To fold an arm of a survey drone, the user pulls a spring plunger out by 3.5 mm. This part is what two fingertips hold.

- The plunger's stem stands 4 mm out of a flat latch plate, with an M2.5 thread that has a flat along one side.
- The part also clamps that plate against the stem's shoulder. The plate's hole is 2.6 mm.
- The spring pulls back with up to 5.5 N.
- It must not slip out of wet fingers.
- Needed: 800 a year, for outdoor use.

A pull along the stem needs something to hook the fingertips behind, so the knob is a small mushroom. It is turned from 6061 bar in one piece and tapped from its foot.

The foot, 5.5 mm across and 1 mm high, covers the plate's 2.6 mm hole and clamps the plate. Above it a neck of 4.2 mm diameter leaves 4 mm of height for the fingertips. The head is 7.5 mm across and 2.2 mm thick, so it overhangs the neck by 1.65 mm all round. Its top edge has a 0.4 mm chamfer.

The thread is 4.8 mm deep for a 4 mm stem, so the foot meets the plate before the stem reaches the thread's end. The hole is blind, which keeps the top closed. The neck keeps 0.85 mm of wall outside the thread, ample for 5.5 N.

CAD program (FreeCAD, mm):

```python
"""Latch knob."""

import FreeCAD as App
import Part
from FreeCAD import Vector

LEAD_IN = 0.4
PITCH = {2: 0.4, 2.5: 0.45, 3: 0.5, 4: 0.7, 5: 0.8}  # ISO 261, coarse
STUD_THREAD, STUD_DRILL = 4.8, 5.6
STEM_END_D = 2.5
KNOB_FOOT, KNOB_NECK, KNOB_HEAD = (5.5, 1), (4.2, 4), (7.5, 2.2)  # diameter, height; long enough for two fingertips


def half_section(points):
    """The half section of a round piece about z, from (diameter, z) points."""
    corners = [Vector(d / 2, 0, z) for d, z in points]
    return Part.Face(Part.makePolygon(corners + [corners[0]]))


def tapped_bore(d, thread, drilled, z=0):
    """(diameter, z) points of a blind tapped hole that opens downward at z, from its drill's point to its mouth."""
    core = d - PITCH[d]
    return [(0, z + drilled + 0.3 * core), (core, z + drilled), (core, z + thread), (d, z + thread), (d, z)]


foot = KNOB_FOOT
neck = KNOB_NECK
head = KNOB_HEAD
d = STEM_END_D
lead_in = 0

z1, z2, top = foot[1], foot[1] + neck[1], foot[1] + neck[1] + head[1]
under = [(head[0] - 2 * lead_in, z2)] * (lead_in > 0) + [(head[0], z2 + lead_in)]
outside = [(foot[0], 0), (foot[0], z1), (neck[0], z1), (neck[0], z2), *under, (head[0], top - LEAD_IN), (head[0] - 2 * LEAD_IN, top), (0, top)]
stud = half_section(tapped_bore(d, STUD_THREAD, STUD_DRILL) + outside).revolve(Vector(0, 0, 0), Vector(0, 0, 1), 360)

result = stud
Part.show(result)
```
